Two of these uprights join the foot and head plates of a small twin press. Each machine has one press, so we need 60 a year.

Take as datum the point on the foot's top face midway under the two punches. The head's underside is 321 mm above it. Both plates are 116 mm wide and reach 141 mm outward from the datum; both may be drilled. The punches push down with 520 N each, so the head is pushed up with 1,040 N on the datum's line. A turning dial reaches 30 mm outward from the datum and must stay clear.

A sheet guard slips over the press from outside, 116 mm wide within, and is fixed to the uprights with M4 screws 51 and 266 mm above the foot, 80 mm out from the datum. The press must not gape noticeably under load.

The dial keeps the uprights behind the punches, so they bend as well as pull. Each is a plain bar of 6061 plate, 19.05 mm thick, 86 mm wide and 321 mm long, milled and anodised. It stands from 55 to 141 mm outward, 25 mm clear of the dial.

Half the load acts 98 mm from its middle: 520 × 98 / (19.05 × 86² / 6) = 2.2 MPa, plus 0.3 MPa of pull. The end holes raise the total to just under 3 MPa. The head rises about 0.02 mm at the punches, so stiffness is ample.

Each end has two M8 threads, 62 mm apart and 23 mm deep. The head tries to tip about the outer edge, so the inner screw carries most: 520 × 141 / 74 = 990 N, or 27 MPa in an M8. Two M4 threads through the plate take the guard. Square ends and no pockets keep it to simple milling.

CAD program (FreeCAD, mm):

```python
"""Press cheek, one of the two uprights. Lies flat: x runs up the press from the foot's top face, y towards the punches.

The origin is in the middle of the bar's width and thickness, 98 mm outward from the brief's datum.
PRESS_BACK, CHEEK_Y and the guard screws' y count from the dial's axis, 345 mm inward from the datum;
PRESS_H and the guard screws' z count from the foot's underside, 19.05 mm below it.
"""

import FreeCAD as App
import Part
from FreeCAD import Vector

UP = Vector(0, 0, 1)
RIGHT = Vector(1, 0, 0)
LEFT = Vector(-1, 0, 0)
SIDES = (-1, 1)
P19 = 19.05
PRESS_BACK = -486
PRESS_H = 340
CHEEK_W = 86
CHEEK_Y = PRESS_BACK + CHEEK_W / 2
CHEEK_PITCH = 62
GUARD_SCREWS = [(CHEEK_Y + 18, z) for z in (70, 285)]


def holes(d, depth, starts, way=UP):
    return [Part.makeCylinder(d / 2, depth, Vector(*p), way) for p in starts]


height = PRESS_H - P19
cheek = Part.makeBox(height, CHEEK_W, P19, Vector(0, -CHEEK_W / 2, -P19 / 2))
cheek = cheek.cut(
    holes(8, 23, [(0, j * CHEEK_PITCH / 2, 0) for j in SIDES], RIGHT)
    + holes(8, 23, [(height, j * CHEEK_PITCH / 2, 0) for j in SIDES], LEFT)
    + holes(4, P19, [(z - P19, y - CHEEK_Y, -P19 / 2) for y, z in GUARD_SCREWS])
)

result = cheek
Part.show(result)
```
